- 2,000 needed a year, plus spares.
- This is the gripping face of one jaw in a four-jaw gripper that takes warm plastic caps and cups from a mould.
- It sits on an aluminium plate 22.5 mm wide, 27 mm high and 4 mm thick. The plate has four 3.6 mm holes on 12 x 14 mm (width x height), counterbored 5.8 mm and 2 mm deep from the far side.
- Parts are round, 35 to 38 mm across, held upright or lying crosswise. They reach 120 °C and mark easily.
- Force: up to 51 N at the middle.
- Opposite plates stand 55 mm apart when open, and 40 mm must stay clear between the pads.
- A fitter must be able to replace it at the bench with hand tools, and nothing hard may touch the part.

Hot parts that mark easily call for silicone, which stands 120 °C. Transfer moulding gives the grip pattern and the fastening in one piece, with no screw near the part.

The block covers the plate and is 6 mm thick at its corners, so two opposite pads leave 55 - 12 = 43 mm. Two shallow V grooves cross on its face, each 19 mm wide: 2.5 mm deep lengthwise for upright parts, 2 mm deep crosswise for lying ones. An upright 38 mm part touches the long groove's flanks about 5 mm either side of the middle. Teeth 0.3 mm deep, 20 along the height, add grip.

Four studs go through the plate. Their 5.2 mm heads squeeze through the 3.6 mm holes, pulled by 3 mm stems that are then cut flush. The stems are moulded 10 mm long past the heads, which leaves about 6 mm behind the 4 mm plate for pliers. Moulded at their cut length, 0.5 mm past the heads, they wouldn't reach through it. The necks are 1.8 mm long in 2 mm of plate, so they stay stretched and draw the pad down.

CAD program (CadQuery, mm):

```python
"""Pad. Its back lies on x = 0, with the studs toward +x."""

import cadquery as cq

PLATE_T = 4
PLATE_W, PLATE_H = 22.5, 27
STUD_PITCH_Y, STUD_PITCH_Z = 12, 14
STUD_D = 3.6
STUD_BORE_DEPTH = 2
PAD_T = 6
PAD_CORNER_R = 0.8
VEE_W = 19
VEE_CROSS, VEE_LONG = 2, 2.5  # their depths
TEETH, TOOTH_H = 20, 0.3
STUD_HEAD_D, STUD_RIM, STUD_CONE = 5.2, 0.7, 1
STUD_STRETCH = 0.2  # the necks are short, so the heads draw the pad onto the plate
STEM_D = 3
STEM_L = 10  # past the head, to pull each stud through; cut off flush after fitting


def toothed_line(depth_at):
    """The pad's serrated face from end to end, sunk by depth_at(z)."""
    heights = [PLATE_H * (k - TEETH) / (2 * TEETH) for k in range(2 * TEETH + 1)]
    return [(-PAD_T + depth_at(z) + TOOTH_H * (k % 2 == 0), z) for k, z in enumerate(heights)]


neck = PLATE_T - STUD_BORE_DEPTH - STUD_STRETCH

# Serrated block with the cross groove
block_line = toothed_line(lambda z: VEE_CROSS * max(0, 1 - abs(z) / (VEE_W / 2)))
pad = (
    cq.Workplane("XZ")
    .polyline(block_line + [(0, PLATE_H / 2), (0, -PLATE_H / 2)])
    .close()
    .extrude(PLATE_W / 2, both=True)
)

# Long groove, serrated alike
groove_line = toothed_line(lambda z: VEE_LONG) + [(-2 * PAD_T, PLATE_H / 2), (-2 * PAD_T, -PLATE_H / 2)]
groove = cq.Wire.makePolygon([cq.Vector(x, 0, z) for x, z in groove_line], close=True)
for side in (-1, 1):
    slope = cq.Vector(-VEE_LONG, side * VEE_W / 2, 0).normalized()
    pad = pad.cut(cq.Workplane(obj=cq.Solid.extrudeLinear(groove, [], slope * PLATE_W)))

outline = cq.Workplane("YZ").rect(PLATE_W, PLATE_H).extrude(-2 * PAD_T).edges("|X").fillet(PAD_CORNER_R)
pad = pad.intersect(outline)

# Headed studs, with their stems still whole
head_end = neck + STUD_RIM + STUD_CONE
stud = (
    cq.Workplane("XZ")
    .polyline([
        (0, 0),
        (STUD_D / 2, 0),
        (STUD_D / 2, neck),
        (STUD_HEAD_D / 2, neck),
        (STUD_HEAD_D / 2, neck + STUD_RIM),
        (STEM_D / 2, head_end),
        (STEM_D / 2, head_end + STEM_L),
        (0, head_end + STEM_L),
    ])
    .close()
    .revolve(360, (0, 0), (0, 1))
    .val()
)
studs = (
    cq.Workplane("YZ")
    .rarray(STUD_PITCH_Y, STUD_PITCH_Z, 2, 2)
    .eachpoint(lambda loc: stud.moved(loc), useLocalCoordinates=True)
)

result = pad.union(studs)
```
